Enclose the pump block in its oil. Datum: joint face with the frame, at the shaft axis; depth away from it, (y, z) across and up, mm.

- Frame: joint face to y ±91, z −90 to 118; M6 threads at (±80.5, 36), (±80.5, −72.2). It blows cooling air past you at y ±79 to ±87, z −61 to 26.
- Block: 162 deep, but a 40 mm boss on the shaft's axis reaches 173, and a rib above it, y ±7.5 and up to z 64, reaches 166; sides to y ±63, strainer down to z −74; its first 23 reach y −68, z −76 and z 93. A splash roof at z 73 reaches y 76.
- Top: exhaust M30 × 1.5 at depth 116, y −40, carrying a 1 kg filter; filler M16 × 1.5 beside it.
- End: drain M16 × 1.5; level glass in a frame 54 × 118 centred at z 12, with M4 screws on 38 × 96.

Oil stands between z −12 and 41; we would like 1.2 l. Inside: 0.5 bar, hot oil, water vapour. Stay within 200 deep and 190 wide. The case must shed the pump's heat. 2,400 a year.

Heat and tightness lead here. A380 conducts well, and 2,400 a year carry a die with slides for ribs and top. The general wall is 4.

Below z 42 the sides and end carry ribs 11 deep at a pitch of 13.2, in the path of the air. Each pitch gains 22 mm of rib side. They taper from 3.8 to 2.2 so that the slides draw. The price is oil: the wall moves inward by 11 and the charge is 1.0 l, not 1.2. Above the ribs the case widens again and makes room for the splash roof.

The joint is metal to metal, with a groove 3.3 × 1.9 for a 2.5 cord that runs inside the screws. At 0.5 bar the cover is pushed off with some 1,530 N, centred at z 20, so each upper screw takes about 650 N. The flange is 8 thick and notched at the sides for the air.

The drain's thread has a 24 mm boss, which keeps the wall whole where the rib grooves pass. The thread's lower edge is 8 above the lowest part of the floor, so some old oil stays.

CAD program (CadQuery, mm):

```python
"""Oil case; its depth runs from the joint face toward -x."""

from math import radians, tan
import cadquery as cq

PITCH = {3: 0.5, 4: 0.7, 5: 0.8, 6: 1, 8: 1.25, 12: 1.75}
CLEAR = {3: 3.4, 4: 4.5, 5: 5.5, 6: 6.6, 8: 9}


def slope(angle):
    return tan(radians(angle))


def pair(*spots):
    return [(side * a, b) for a, b in spots for side in (-1, 1)]


def grid(da, db, a=0, b=0):
    return [(a + i * da / 2, b + j * db / 2) for i in (-1, 1) for j in (-1, 1)]


TOP = 118
AIR_LOW = -61
AIR_HIGH = 26
AIR_Y = 79
FLANGE_W = 180
FLANGE_LOW = -83
CASE_L, CASE_W, CASE_BOW, CASE_R, CASE_TOP, CASE_TOP_R, CASE_FLANGE = 182, 170, 11, 22, 112.5, 18, 8
CASE_WALL, CASE_DRAFT, CASE_PAD, DRAIN_BOSS = 4, 0.7, 101.5, 11  # the pad gives the top ports four turns of thread
RIB_TOP, RIB_PITCH, RIBS, RIB_DEPTH, RIB_TIP, RIB_ROOT, STEP_Z, RIB_LOW = 28, 13.2, 8, 11, 2.2, 3.8, 42.5, -78.5
CASE_BOLTS, CASE_LOW = pair((80.5, 36), (80.5, -72.2)), -85.5
CASE_FLOOR = -78
CASE_CORD, CORD_BENDS = [(74, -81.5), (74, STEP_Z), (85.5, STEP_Z), (85.5, 114)], [8, 5, 5, 12]  # it runs inside the screws
SIGHT_X, SIGHT_Z, SIGHT_W, SIGHT_H, SIGHT_RIM = -190, 12, 54, 118, 5
FRAME_T = 8
FRAME_SCREWS = grid(38, 96, 0, SIGHT_Z)
WINDOW_W = 14
WINDOW_H = 78
FRAME_X = SIGHT_X + FRAME_T + 0.5
DRAIN, DRAIN_X, FILL, FILL_Z, PLUG_D, PLUG_SEAT = (-58, -62), -169, (-119, 40), 109, 16, 28  # a flush fill plug would need too thick a pad
EXHAUST = (-116, -40)
EXHAUST_Z = 110
EXHAUST_M = 30
COLLAR_D = 38
TOP_PORTS = [(FILL, FILL_Z, PLUG_SEAT + 2, PLUG_D), (EXHAUST, EXHAUST_Z, COLLAR_D + 2, EXHAUST_M)]
GROOVE_W = 3.3
GROOVE_H = 1.9


def across(x):
    return cq.Workplane("YZ", origin=(x, 0, 0))


def level(z):
    return cq.Workplane("XY", origin=(0, 0, z))


def bosses(plane, spots, d, length, taper=0):
    return plane.pushPoints(spots).circle(d / 2).extrude(length, taper=taper)


def block(plane, spots, w, h, r, length, taper=0):
    outline = cq.Sketch().push(spots).rect(w, h).reset().vertices().fillet(r)
    return plane.placeSketch(outline).extrude(length, taper=taper)


def case_plan(inset=0):
    """Seen from above; it runs on past the joint face."""
    corner = (CASE_BOW - CASE_L, CASE_W / 2 - (CASE_L - CASE_BOW) * slope(1))
    start = (30, CASE_W / 2 + 30 * slope(1))
    outline = (
        cq.Workplane()
        .polyline([(corner[0], -corner[1]), (start[0], -start[1]), start, corner])
        .threePointArc((-CASE_L, 0), (corner[0], -corner[1]))
        .close()
        .val()
    )
    plan = outline.fillet2D(CASE_R, [v for v in outline.Vertices() if v.X < 0])
    return plan.offset2D(-inset)[0] if inset else plan


def case_form(inset, low, high, top_r, low_r):
    draft = slope(CASE_DRAFT)
    side = [
        (-200, low + 200 * draft),
        (50, low - 50 * draft),
        (50, high + 50 * draft),
        (-200, high - 200 * draft),
    ]
    form = (
        level(-150)
        .placeSketch(cq.Sketch().face(case_plan(inset)))
        .extrude(300)
        .intersect(cq.Workplane("XZ", origin=(0, 100, 0)).polyline(side).close().extrude(200))
    )
    if top_r:
        form = form.faces(">Z").edges("not >X").fillet(top_r)
    if low_r:
        form = form.faces("<Z").edges("not >X").fillet(low_r)
    return form


def drain_boss():
    """The wall round the drain's thread stays whole, in the sump and at the foot of the ribs."""
    return bosses(across(DRAIN_X), [DRAIN], PLUG_D + 2 * CASE_WALL, DRAIN_BOSS, 2)


def case_grooves():
    path = cq.Wire.assembleEdges(cq.Workplane(obj=case_plan()).edges("not >X").vals())
    start = max(path.Vertices(), key=lambda v: v.X + v.Y)
    profile = cq.Sketch().segment((2, STEP_Z + 1), (-RIB_DEPTH, STEP_Z))
    for z in (RIB_TOP - k * RIB_PITCH for k in range(RIBS)):
        profile = (
            profile.segment((-RIB_DEPTH, z + RIB_ROOT / 2))
            .segment((-RIB_TIP / 2, z + RIB_TIP / 2))
            .arc((-0.1, z), (-RIB_TIP / 2, z - RIB_TIP / 2))
            .segment((-RIB_DEPTH, z - RIB_ROOT / 2))
        )
    profile = (
        profile.segment((-RIB_DEPTH, RIB_LOW + 1))
        .segment((2, RIB_LOW))
        .close()
        .assemble()
        .vertices("<X")
        .fillet(1)
        .reset()
    )
    plane = cq.Plane(start.toTuple(), xDir=(-slope(1), 1, 0), normal=(1, slope(1), 0))
    return (
        cq.Workplane(plane)
        .placeSketch(profile)
        .sweep(path, transition="transformed")
        .cut(block(across(DRAIN_X + 6), [(DRAIN[0], DRAIN[1] - 4)], 36, 43, 6, -25, 2))
        .cut(drain_boss())
    )


def case_flange():
    return (
        cq.Sketch()
        .push([(0, (TOP + CASE_LOW) / 2)])
        .rect(FLANGE_W, TOP - CASE_LOW)
        .reset()
        .vertices()
        .fillet(4)
        .reset()
        .push(pair((AIR_Y + 10, (AIR_LOW + AIR_HIGH) / 2)))
        .rect(20, AIR_HIGH - AIR_LOW, mode="s")
        .reset()
    )


def case_room():
    return (
        case_form(CASE_WALL, STEP_Z + CASE_WALL, CASE_TOP - CASE_WALL, CASE_TOP_R - CASE_WALL, 0)
        .union(case_form(CASE_WALL + RIB_DEPTH, CASE_FLOOR, STEP_Z + 15, 0, 4))
        .union(block(across(FRAME_X + 22), [(0, SIGHT_Z - 5)], SIGHT_W + 1, SIGHT_H - 8, 4, CASE_WALL - 22, 2))
        .cut(bosses(across(FRAME_X), FRAME_SCREWS, 9, 12.5, 2))
        .cut(drain_boss())
        .cut(block(across(-CASE_L), pair((FILL[1], CASE_PAD + 8)), 40, 16, 4, CASE_L + EXHAUST[0] + 20, 0.6))
    )


def case_casting():
    sight = block(
        across(-CASE_L + 18),
        [(0, SIGHT_Z)],
        SIGHT_W + 2 * SIGHT_RIM + 2,
        SIGHT_H + 2 * SIGHT_RIM + 2,
        9,
        SIGHT_X + CASE_L - 18,
        2,
    )
    window = across(FRAME_X).center(0, SIGHT_Z).slot2D(WINDOW_H, WINDOW_W, 90).extrude(CASE_WALL + 1, taper=2)
    drain_seat = (
        across(-CASE_L)
        .center(DRAIN[0], DRAIN[1] - PLUG_SEAT / 2)
        .slot2D(2 * PLUG_SEAT, PLUG_SEAT, 90)
        .extrude(CASE_L + DRAIN_X, taper=3)
    )
    casting = (
        case_form(0, FLANGE_LOW, CASE_TOP, CASE_TOP_R, 0)
        .cut(case_grooves())
        .union(sight)
        .faces("<X")
        .edges()
        .fillet(2)
        .cut(across(0).rect(300, 300).extrude(50))
        .union(across(0).placeSketch(case_flange()).extrude(-CASE_FLANGE, taper=2))
        .cut(case_room())
        .cut(block(across(SIGHT_X), [(0, SIGHT_Z)], SIGHT_W + 1.5, SIGHT_H + 1.5, 5, FRAME_X - SIGHT_X, 2))
        .cut(window)
        .cut(drain_seat)
    )
    for spot, z, seat, _ in TOP_PORTS:
        casting = casting.cut(bosses(level(CASE_TOP), [spot], seat, z - CASE_TOP, 3))
    return casting


def case_track():
    corners = CASE_CORD + [(-y, z) for y, z in CASE_CORD[::-1]]
    track = cq.Wire.makePolygon([cq.Vector(y, z, 0) for y, z in corners], close=True)
    for (y, z), r in zip(CASE_CORD, CORD_BENDS):
        bends = [v for v in track.Vertices() if abs(abs(v.X) - y) < 0.01 and abs(v.Y - z) < 0.01]
        track = track.fillet2D(r, bends)
    return track


def cord_groove(plane, track):
    ring = (
        cq.Sketch()
        .face(track.offset2D(GROOVE_W / 2)[0])
        .face(track.offset2D(-GROOVE_W / 2)[0], mode="s")
    )
    return plane.placeSketch(ring).extrude(-GROOVE_H)


part = (
    case_casting()
    .cut(cord_groove(across(0), case_track()))
    .cut(bosses(across(0), CASE_BOLTS, CLEAR[6], -CASE_FLANGE))
    # Blind threads; the tap drill goes two pitches further.
    .cut(bosses(across(FRAME_X), FRAME_SCREWS, 4, 8))
    .cut(bosses(across(FRAME_X), FRAME_SCREWS, 4 - PITCH[4], 8 + 2 * PITCH[4]))
    .cut(bosses(across(DRAIN_X), [DRAIN], PLUG_D, 14))
)
for spot, z, _, d in TOP_PORTS:
    part = part.cut(bosses(level(z), [spot], d, -12))

result = part
```
